To raise a robot arm sideways, a motor on the arm drives a pinion along a fixed inner gear. You are designing that gear. The datum is the lift axis; angles count from level outwards, with hanging at -90 degrees.

The pinion has 12 teeth, module 2, profile shift +0.3, and is 12 mm long. It travels on a 38 mm radius. The drive needs a ratio of about 4:1. Normal travel is -90 to 0 degrees, and a solid stop must catch the pinion within 5 degrees beyond each end.

A plastic housing holds the gear in a pocket and can support its whole outline. Available depth is 8 mm, the outer radius at most 58 mm. A bearing boss of 17 mm radius stands in the middle. M3 screws come from behind, anywhere clear of the pinion.

Peak torque at the joint is 19 N m. PTFE grease, indoor use. Quantity: ten a year.

A pinion of 12 teeth on a 38 mm radius meets an inner gear of 2 x 38 / 2 + 12 = 50 teeth, which gives 4.17:1. Only about 100 degrees of it are used, so I cut an arc from -129 to 39 degrees instead of a full ring.

At 19 N m the tooth force is 19 / 0.05 = 380 N. On 8 mm of face that is roughly 50 MPa, small for 7075-T6. A flat profile in plate suits wire erosion, which cuts teeth and outline in one clamping; for the closed slot, the wire starts from a hole drilled inside it. A laser would leave rough, tapered flanks at this thickness, and fine cracks in the melted edge of this alloy. Hard anodising gives the soft flanks a wearing skin.

The pinion runs in a closed slot. The slot's ends are the hard stops, and an inner rim from 17.5 to about 22.5 mm radius ties them together. Outside the tooth roots 3.9 mm remain, backed by the pocket. Two M3 threads sit at 49.5 mm radius, 8 degrees in from each end of the arc.

CAD program (build123d, mm):

```python
"""Lift sector."""

import math
from build123d import *

OVERRUN = 5
MODULE = 2
PINION_TEETH = 12
PINION_SHIFT = 0.3
BACKLASH = 0.3
SECTOR_TEETH, LIFT_RANGE, SECTOR_T, SECTOR_TIP_R = 50, 90, 8, 48.8
SECTOR_R, SECTOR_ANGLES, SECTOR_SCREW_R = (17.5, 57), (-129, 39), 49.5
LIFT_CENTRES = MODULE * (SECTOR_TEETH - PINION_TEETH) / 2
CUT = Mode.SUBTRACT


def polar(r, angle):
    return r * math.cos(math.radians(angle)), r * math.sin(math.radians(angle))


SECTOR_HOLES = [polar(SECTOR_SCREW_R, a) for a in (SECTOR_ANGLES[0] + 8, SECTOR_ANGLES[1] - 8)]


def fan(radii, angles):
    """A part of a ring."""
    with BuildSketch() as sketch:
        with BuildLine():
            for r in radii:
                CenterArc((0, 0), r, angles[0], angles[1] - angles[0])
            for angle in angles:
                Line(*[polar(r, angle) for r in radii])
        make_face()
    return sketch.sketch


def involute(teeth, module, shift, root, tip, play, turn=0):
    """A 20 degree spur outline with a tooth at the angle turn; play thins each tooth."""
    pitch, pressure = teeth * module / 2, math.radians(20)
    base = pitch * math.cos(pressure)
    unwound = lambda r: math.tan(math.acos(base / r)) - math.acos(base / r)
    half = lambda r: math.degrees((module * (math.pi / 2 + 2 * shift * math.tan(pressure)) - play) / (2 * pitch) + unwound(pitch) - unwound(max(r, base)))
    radii = [root + (tip - root) * k / 5 for k in range(6)]
    with BuildSketch() as sketch:
        with BuildLine():
            for middle in (turn + 360 * k / teeth for k in range(teeth)):
                Spline(*[polar(r, middle - half(r)) for r in radii])
                Line(polar(tip, middle - half(tip)), polar(tip, middle + half(tip)))
                Spline(*[polar(r, middle + half(r)) for r in reversed(radii)])
                Line(polar(root, middle + half(root)), polar(root, middle + 360 / teeth - half(root)))
        make_face()
    return sketch.sketch


def ring_room(teeth, shift, tip, turn):
    """What is cut out of an inner gear."""
    return involute(teeth, MODULE, shift, tip, MODULE * (teeth / 2 + 1.25 + shift), -BACKLASH, turn)


def sector_slot(teeth=True):
    """The pinion's way, with teeth on its outer side or clear of them; its ends are the hard stops."""
    reach, start, end = MODULE * (PINION_TEETH / 2 + 1 + PINION_SHIFT), -90 - OVERRUN, LIFT_RANGE - 90 + OVERRUN
    with BuildSketch() as way:
        add(fan((LIFT_CENTRES - reach - 0.6, LIFT_CENTRES + reach + 1), (start - 13.5, end + 14)))
        if teeth:
            add(ring_room(SECTOR_TEETH, PINION_SHIFT, SECTOR_TIP_R, -90), mode=Mode.INTERSECT)
        with Locations(polar(LIFT_CENTRES - 2, start - 2), polar(LIFT_CENTRES - 2, end + 2)):
            Circle(reach - (1 if teeth else 0.5))
    return way.sketch


with BuildPart() as sector:
    with BuildSketch():
        add(fan(SECTOR_R, SECTOR_ANGLES))
        add(sector_slot(), mode=CUT)
    extrude(amount=SECTOR_T)
    with Locations(*SECTOR_HOLES):
        Hole(1.5)  # M3

result = sector.part
```
